Up to six neutral cables come up from below and end on this part, each with a two-hole lug (1/2 in studs 44.45 mm apart, lugs at 50.8 pitch). It passes up to 1,600 A to a riser 90 mm wide.

Origin: the centre of the riser's four-hole joint (M12, 44.45 square), on the riser's rear face. The riser ends 38 mm below. An earthing strap, 50 wide, bolts to the same plane from in front with two M8, 25 apart, 80 below.

The cabinet's back is 58 mm behind, its cover 392 in front, its right wall 189 to the right. An insulating sheet lies 44 above. On the left, phase C's bolt heads stand at 112.5 mm. Its 51 mm studs end at 71.5, in rows 58 and 102 below. Its insulating brace ends at 92.5, 298 to 348 in front, from 9.5 below to 15.5 above. A deep socket and ratchet need 110 mm beyond any stud's end, here and there.

Air is at 40 °C; joints may rise 65 K. The cabinet goes up by hoist, so save weight. 1,200 a year.

Six lugs side by side span 254 mm between outer studs, too wide to face forward here. I turn the lug face edge-on: a foot lies behind the riser, and a leg runs forward from it, 69 mm to the right, to 337 mm.

The studs point left, into phase C's bay. Their ends are 130 mm from phase C's bolt heads, and phase C's own studs keep 140 mm to the leg, so a socket fits both ways. The upper stud at the front sets the leg's place: it faces phase C's brace, with 18 + 92.5 = 110.5 mm between them. A leg at 66 mm would leave 107.5 mm there, 2.5 too little. The rows sit 18 above and 26.5 below the origin, higher than phase C's.

The part is 140 mm tall, from just under the insulating sheet down past the strap's two bolts. At 10 mm thick it carries 1,600 / ((140 − 26) × 10) = 1.4 A/mm² between stud holes. That is low enough for aluminium 6101: 1.6 kg instead of 5.4 in copper.

Flat bar is bent soft round a 16 mm inside radius and aged to T6. Then it is drilled, reamed to 13 mm for press-in studs, and tinned.

The part in CadQuery (millimetres):

```python
"""Neutral pad."""

import cadquery as cq

BAR_T = 10
BAR_Y = -50
BAR_FACE = BAR_Y - BAR_T
RISER_W = 90
RISER_R = 16
M8_HOLE = 9
LAP_HOLE = 14.5
NEMA = 44.45
NEMA_4 = [(i * NEMA / 2, j * NEMA / 2) for i in (-1, 1) for j in (-1, 1)]
PAD_T = 10
STUD_HOLE = 13
LUG_PITCH = 50.8
NEUTRAL_STUDS = [(-120 - LUG_PITCH * i, 780 - NEMA * j) for i in range(6) for j in range(2)]  # they point into phase C's bay, above its studs
NEUTRAL_X = 190
NEUTRAL_BOLT_Z = 762
NEUTRAL_Z = (660, 800)
NEUTRAL_END = -397
NEUTRAL_LEG_X = NEUTRAL_X + 69  # leaves a socket 110 between the upper front stud and phase C's brace
BOND_Z = 682
BOND_PITCH = 25

BOND_HOLES = [(x, BOND_Z - NEUTRAL_BOLT_Z) for x in (-BOND_PITCH / 2, BOND_PITCH / 2)]


def make_neutral_pad():
    """Its foot lies behind the risers, out of the way of a socket on phase C's rear studs.

    The origin here is 60 behind the brief's, on the outside of the cabinet's back."""
    low, high = [z - NEUTRAL_BOLT_Z for z in NEUTRAL_Z]
    end = -RISER_W / 2
    inner_x, inner_y = NEUTRAL_LEG_X - NEUTRAL_X, BAR_FACE
    outer_x, outer_y = inner_x + PAD_T, inner_y + PAD_T
    foot = cq.Workplane("XZ", origin=(0, outer_y, 0))
    leg = cq.Workplane("YZ", origin=(inner_x, 0, 0))

    return (
        cq.Workplane("XY", origin=(0, 0, low))
        .polyline([
            (end, outer_y),
            (outer_x, outer_y),
            (outer_x, NEUTRAL_END),
            (inner_x, NEUTRAL_END),
            (inner_x, inner_y),
            (end, inner_y),
        ])
        .close()
        .extrude(high - low)
        .edges("|Z and >X and >Y")
        .fillet(RISER_R + PAD_T)
        .edges("|Z")
        .edges(cq.selectors.NearestToPointSelector((inner_x, inner_y, (low + high) / 2)))
        .fillet(RISER_R)
        .copyWorkplane(foot)
        .pushPoints(NEMA_4)
        .circle(LAP_HOLE / 2)
        .cutBlind(PAD_T)
        .copyWorkplane(foot)
        .pushPoints(BOND_HOLES)
        .circle(M8_HOLE / 2)
        .cutBlind(PAD_T)
        .copyWorkplane(leg)
        .pushPoints([(y, z - NEUTRAL_BOLT_Z) for y, z in NEUTRAL_STUDS])
        .circle(STUD_HOLE / 2)
        .cutBlind(PAD_T)
    )


result = make_neutral_pad()
```
